Inside each hollow boom of a folding drone, leads slide some 40 mm whenever the arm is folded or raised. Their drag must not reach the plug at the boom's inner end, so something has to hold them there.

The boom's bore is an octagon, 23 mm wide and 36 mm high, with corners cut by about 6.4 mm. From its centre, two 4 mm power leads pass at 3.6 mm to either side, 6.3 mm below. A flat signal cable, 1.4 mm thick and split in two halves of four wires, passes at 4 mm to either side, 10 mm above. The leads already carry their plugs when this part goes on. It must not chafe them, and it should come out by hand. 300 a year.

Rubber grips both the leads and the bore without a fastener and can't cut the insulation. At 300 a year a simple knife die in 3 mm EPDM strip is the cheapest way to the shape.

The outline follows the bore's octagon, 0.3 mm larger on each upright and level side: 23.6 × 36.6 mm, with corners rounded to 1.5 mm for the die. That squeeze holds it in the boom, and fingers can still pull it out.

The power holes are 3.8 mm for 4 mm leads, so the rubber presses on them all round. The signal holes are 3 mm, and each takes one half of the flat cable folded up. Because the plugs are on already, the fitter slits the rubber to each hole with a knife and slips it over the leads. The bore then holds the slits shut.

The part in build123d (millimetres):

```python
"""Cable clamp. Rubber in the inner boom's root, knife-slit to go over the leads. It keeps the pull of folding off their plugs."""

from build123d import *

TUBE_W = 25
TUBE_H = 38
TUBE_CORNER = 7
TUBE_WALL = 1
DIE_R = 1.5
HUB_GAP = 44
GRIP_T = 3
GRIP_SQUEEZE = 0.3
GRIP_POWER_D = 3.8
GRIP_SIGNAL_D = 3
GRIP_SIGNAL = (4, 10)
BOARD_T = 1.6
XT60 = (15.5, 8.2)
XT60_POLE = 3.6
PDB_POST_L = 10
PDB_Z = -HUB_GAP / 2 + PDB_POST_L
TRUNK_Z = PDB_Z + BOARD_T + XT60[1] / 2
SIDES = (1, -1)


def mirrored(half):
    """A closed outline from its half with positive x."""
    return [*half, *[(-x, y) for x, y in reversed(half)]]


def outline(points, radius=0):
    with BuildSketch() as s:
        Polygon(*points, align=None)
        if radius:
            fillet(s.vertices(), radius)
    face = s.sketch.face()
    return Sketch([face if face.normal_at().Z > 0 else -face])


GRIP_W, GRIP_H = (size / 2 - TUBE_WALL + GRIP_SQUEEZE for size in (TUBE_W, TUBE_H))
GRIP_OUTLINE = mirrored([(GRIP_W - TUBE_CORNER, -GRIP_H), (GRIP_W, TUBE_CORNER - GRIP_H), (GRIP_W, GRIP_H - TUBE_CORNER), (GRIP_W - TUBE_CORNER, GRIP_H)])
GRIP_HOLES = [((s * x, y), d) for x, y, d in ((XT60_POLE, TRUNK_Z, GRIP_POWER_D), (*GRIP_SIGNAL, GRIP_SIGNAL_D)) for s in SIDES]
corners = GRIP_OUTLINE
radius = DIE_R
holes = GRIP_HOLES

with BuildPart() as p:
    with BuildSketch():
        add(outline(corners, radius))
        for centre, d in holes:
            with Locations(centre):
                Circle(d / 2, mode=Mode.SUBTRACT)
    extrude(amount=GRIP_T)

result = p.part
```
